Two identical half shells form the upper course of a mast's middle section. The top section slips over its end and is jacked down until the tapers wedge. Design the half shell.

Heights are from the foundation, angles from the front. The shaft has 20 flats.

- At 15,260 mm it is butt-welded to the course below, which is 542 mm across flats outside with a 5 mm wall.
- The top section's mouth is at 19,800 mm, 492 mm across flats inside, narrowing by 11 mm a metre. The lap must stay at 1.5 widths even if the joint seats 150 mm high.
- Jack lugs are welded on at 90° and 270°, 19,460 mm up. The seams of the course below are at 72° and 252°.

Wind load at the lower end: 6 × 15.9 + 22 × 14.7² / 60 = 175 kN m. Outdoors all year. Our brake takes 8 m. 120 pieces a year.

The slip joint decides the length. One and a half widths are 738 mm, and 150 mm is added for a joint that seats high, so the lap is 900 mm. The shell therefore runs from 15,260 to 20,700 mm. At 5,440 mm long it fits the brake.

It is folded ten times from S355 plate. The outside narrows by the same 11 mm a metre as the section that slides over it, from 542 to 482 mm across flats. With one taper on both, they bear along the whole lap, and the flats stop the joint from turning.

The wall is 5 mm, like that of the course below, so the two meet flush inside and out. At the butt the modulus is π × 537² × 5 / 4 = 1.13 million mm³, which gives 155 MPa.

The long edges lie in the middle of a flat, at 108° and 288°. There the seams miss the jack lugs and the seams below. Within the lap their welds must be ground flush, since the top section bears on these flats: beads 1 mm proud on both seams would seat the joint 2 / 0.011 = 182 mm high, more than the 150 mm allowed.

CAD program (CadQuery, mm):

```python
"""Middle tip shell. Its lower end, 15,260 mm above the foundation, lies at z = 0; +x is the front."""

from math import cos, radians, sin
import cadquery as cq

HEIGHT = 30000  # underside of the deck
FACETS = 20
FACET = 360 / FACETS
FOOT_WIDTH, TAPER = 700, 0.011  # across flats
WALLS = (8, 5, 4)
FOLD_R = 100
SEAM = FACET  # a course's two seams lie one facet from the jack lugs
BASE_T = 40
TOP_T = 20
MOUTHS = (BASE_T, 9900, 19800)  # lower end of each section
LAPS = (1050, 900)  # 1.5 widths, even where a joint seats 150 high
TIPS = (MOUTHS[1] + LAPS[0], MOUTHS[2] + LAPS[1], HEIGHT - 2 * TOP_T)
BUTTS = (7900, 15260, 24890)  # a section is two courses, since the brake is 8 m long
SLIP_GRIP = 0.02  # a side, once the jacks have pulled a joint home


def apothem(section, z):
    """From the shaft's axis to the outside of a facet."""
    return (FOOT_WIDTH - TAPER * z) / 2 + sum(wall - SLIP_GRIP for wall in WALLS[1 : section + 1])


def course(section, upper):
    """Heights of a course's ends."""
    return (BUTTS[section], TIPS[section]) if upper else (MOUTHS[section], BUTTS[section])


def polar(radius, angle):
    return radius * cos(radians(angle)), radius * sin(radians(angle))


def half_polygon(outside, wall, z):
    """Outline of half the shaft's wall, from seam to seam, with its folds rounded."""
    inside = outside - wall
    fold_centre = (inside - FOLD_R) / cos(radians(FACET / 2))
    folds = [SEAM - 90 + (i + 0.5) * FACET for i in range(FACETS // 2)]

    def on_fold(fold, radius, turn):
        cx, cy = polar(fold_centre, fold)
        dx, dy = polar(radius, fold + turn)
        return cx + dx, cy + dy

    outline = cq.Workplane("XY", origin=(0, 0, z)).moveTo(*polar(outside, SEAM - 90))
    for fold in folds:
        start, middle, end = [on_fold(fold, FOLD_R + wall, turn) for turn in (-FACET / 2, 0, FACET / 2)]
        outline = outline.lineTo(*start).threePointArc(middle, end)
    outline = outline.lineTo(*polar(outside, SEAM + 90)).lineTo(*polar(inside, SEAM + 90))
    for fold in reversed(folds):
        start, middle, end = [on_fold(fold, FOLD_R, turn) for turn in (FACET / 2, 0, -FACET / 2)]
        outline = outline.lineTo(*start).threePointArc(middle, end)
    return outline.lineTo(*polar(inside, SEAM - 90)).close().val()


def half_tube(section, low, high, wall):
    """Between two heights of a section."""
    outlines = [half_polygon(apothem(section, z), wall, z - low) for z in (low, high)]
    return cq.Workplane(obj=cq.Solid.makeLoft(outlines, True))


section = 1
upper = True

low, high = course(section, upper)
result = half_tube(section, low, high, WALLS[section])
```
